A hard-chromed steel post, 78.5 mm in diameter, slides up and down by 300 mm and guides a cart's lifting deck. It runs in a bush that is pressed into a steel sleeve, and I need that bush.

The sleeve is 80 mm high with a 100 mm bore, and its upper rim is 116 mm across. Two grease nipples feed it from opposite sides, 22 mm below the rim. The post is to have about 1.5 mm of play in all, and must be free to lean by 20 mrad when one corner of the deck lags. A bump against the buffers presses it sideways with 37 kN; otherwise it slides slowly, under light load, in dusty air. Up to 20 mm above the rim is free.

Each cart has two of these, so 120 a year.

Slow sliding on a chromed post with grease suits phosphor bronze, turned from cored bar so that little is wasted.

The lean sets the length. With an 80 mm bore the play is 1.5 mm, and over 56 mm that allows 1.5 / 56 = 27 mrad. A bush through the whole sleeve, 80 mm long, would allow only 19. The short one still bears the bump: 37 kN on 78.5 x 48 mm, without groove and chamfers, is 9.8 MPa.

The outside is 100.09 mm for a press fit. A collar, 110 mm in diameter and 6 mm thick, rests on the sleeve's rim and sets the depth, so the bush can't be driven through.

A groove 6 mm wide and 2 mm deep runs round the bore, 22 mm below the collar. Two 5 mm holes join it to the nipples. The bore's ends are chamfered by 1 mm, to lead the post in.

The part in CadQuery (millimetres):

```python
"""Guide bush: holds its post sideways all round. Two holes feed its grease groove"""

import cadquery as cq

POST_D = 80
GUIDE_D = 116
GUIDE_BORE = 100
BUSH_L, BUSH_COLLAR, BUSH_PRESS = 56, (110, 6), 0.09  # short, so that a post may lean 27 mrad
GREASE_Z, GREASE_GROOVE, GREASE_HOLE = -22, (84, 6), 5  # from the collar's underside

bush = (
    cq.Workplane("XY")
    .circle(BUSH_COLLAR[0] / 2)
    .extrude(BUSH_COLLAR[1])
    .union(cq.Workplane("XY").circle((GUIDE_BORE + BUSH_PRESS) / 2).extrude(BUSH_COLLAR[1] - BUSH_L))
    .cut(
        cq.Workplane("XY", origin=(0, 0, BUSH_COLLAR[1] - BUSH_L))
        .circle(POST_D / 2)
        .extrude(BUSH_L)
    )
)
bush = bush.faces(">Z").edges().chamfer(1)
bush = bush.faces("<Z").edges(cq.selectors.RadiusNthSelector(0)).chamfer(1)
bush = bush.faces("<Z").edges(cq.selectors.RadiusNthSelector(-1)).chamfer(1.5)

groove, width = GREASE_GROOVE
grease = (0, 0, GREASE_Z)
bush = bush.cut(cq.Workplane("XY", origin=grease).circle(groove / 2).extrude(width / 2, both=True))
bush = bush.cut(cq.Workplane("YZ", origin=grease).circle(GREASE_HOLE / 2).extrude(GUIDE_D / 2, both=True))

result = bush
```
